Two fans cool a rack power supply. This part holds them, leads their air to a heat sink, and sends some of it to a hot choke on the right. It also carries the switch that senses the cover.

Datum: the floor, on the sink's centreline, at its front end; y runs forward.
- Fans: 80 mm frames, 76 mm bore, M4 holes on a 71.5 mm square. Centres at x ±40.5, 42.5 mm up; mounting face at y 36.
- Sink: 160 mm wide, 28 mm high, with an air baffle 172 mm wide above it.
- Floor studs: M4 at x ±97, y 8 and 23.
- Choke: 87 mm in diameter, 70 mm high, centred at x 187, y 13.
- Switch: on the right, M3 holes at y 4.4, 75.65 mm up, and y 26.6, 65.35 mm up, with 4 mm of height adjustment.
- Cover: 85 mm up.
- Load: two 90 g fans.
- Quantity: 300 a year.

The fans need a wall, the air needs two sides, and the studs need feet. One blank of 1.5 mm galvanised steel gives all of them, laser-cut and bent, with the corners left open at the floor so that the bends don't collide.

The wall's front face is at y 36, with two 76 mm openings that match the fans' bores. Its cheeks stand 172 mm apart over their outer faces, in line with the baffle, and start 0.5 mm in front of the sink. Gaps of 4.5 mm beside the sink let some air past the fins. The top stops 1 mm under the cover, and the wall 0.5 mm above the floor.

The feet turn outwards, so the nuts can be reached from above and stay out of the air stream. Their 4.8 mm holes allow for bending errors.

The right cheek has a 20 × 28 mm window, 40.5 mm up, that faces the choke. Above it, two upright slots let the switch be set to the cover.

The model, in build123d:

```python
"""Fan bracket. The brief's datum lies at (-35, 300, 1.5) here, with x, y and z the same way. Its cheeks duct the air to the fins, and a nozzle in one blows on the choke."""

from build123d import *

HEIGHT = 88
SHEET, BEND_R = 1.5, 1.5
MID_Z = HEIGHT / 2
SEAM = 0.5
FLANGE_Z = 6
M3_CLEAR = 3.4
M4_CLEAR = 4.5
SINK_X = -35
SINK_Y = 200
SINK_L = 200
SINK_FRONT = SINK_Y + SINK_L / 2
FAN_BORE = 76
FAN_PITCH = 71.5
FAN_Y = 336
FAN_X = [SINK_X - 40.5, SINK_X + 40.5]
FAN_SCREWS = [(x + i * FAN_PITCH / 2, MID_Z + j * FAN_PITCH / 2) for x in FAN_X for i in (-1, 1) for j in (-1, 1)]
BRACKET_X = 86
BRACKET_H = 85.5
BRACKET_FOOT = 18
BRACKET_STUDS = [(SINK_X + x, y) for x in (-97, 97) for y in (308, 323)]
INTERLOCK_AT = (SINK_X + BRACKET_X, 315.5, 72)
INTERLOCK_SET = 4
INTERLOCK_HOLES = [(-11.1, 5.15), (11.1, -5.15)]
NOZZLE_AT = (316, 42)
NOZZLE = (20, 28)
HANG = (Align.CENTER, Align.CENTER, Align.MAX)
HALF = SHEET / 2


def about(centre, points):
    """Points given about a centre, in the centre's own frame."""
    x, y, *_ = centre
    return [(x + i, y + j) for i, j in points]


def folded(*points):
    """The section of bent sheet along its middle line."""
    with BuildSketch() as section:
        with BuildLine():
            FilletPolyline(*points, radius=BEND_R + HALF)
        trace(line_width=SHEET)
    return section.sketch


def discs(points, d):
    with BuildSketch() as pattern:
        with Locations(*points):
            Circle(d / 2)
    return pattern.sketch


left, right, wall = SINK_X - BRACKET_X + HALF, SINK_X + BRACKET_X - HALF, FAN_Y - HALF
start, corner = SINK_FRONT + SEAM, FAN_Y - 5
with BuildPart() as bracket:
    with BuildSketch(Plane.XY.offset(FLANGE_Z)):
        add(folded((left, corner), (left, wall), (right, wall), (right, corner)))
    extrude(amount=BRACKET_H - FLANGE_Z, dir=(0, 0, 1))
    with Locations((SINK_X, wall, FLANGE_Z)):  # the wall reaches down between the bends
        Box(2 * (BRACKET_X - 5), SHEET, FLANGE_Z - SHEET - SEAM, align=HANG)
    with BuildSketch(Plane.XZ.offset(-start)):  # cheeks and feet
        for x, side in ((left, -1), (right, 1)):
            add(folded((x, BRACKET_H), (x, SHEET + HALF), (x + side * BRACKET_FOOT, SHEET + HALF)))
    extrude(amount=corner - start, dir=(0, 1, 0))
    with BuildSketch(Plane.XZ.offset(-FAN_Y)):
        add(discs([(x, MID_Z) for x in FAN_X], FAN_BORE))
        add(discs(FAN_SCREWS, M4_CLEAR))
    extrude(amount=SHEET, mode=Mode.SUBTRACT)
    with BuildSketch(Plane.YZ.offset(INTERLOCK_AT[0])):
        with Locations(*about(INTERLOCK_AT[1:], INTERLOCK_HOLES)):
            SlotCenterToCenter(INTERLOCK_SET, M3_CLEAR, rotation=90)
        with Locations(NOZZLE_AT):
            RectangleRounded(*NOZZLE, 3)
    extrude(amount=-SHEET, mode=Mode.SUBTRACT)
    extrude(discs(BRACKET_STUDS, 4.8), 2 * SHEET, mode=Mode.SUBTRACT)

result = bracket.part
```
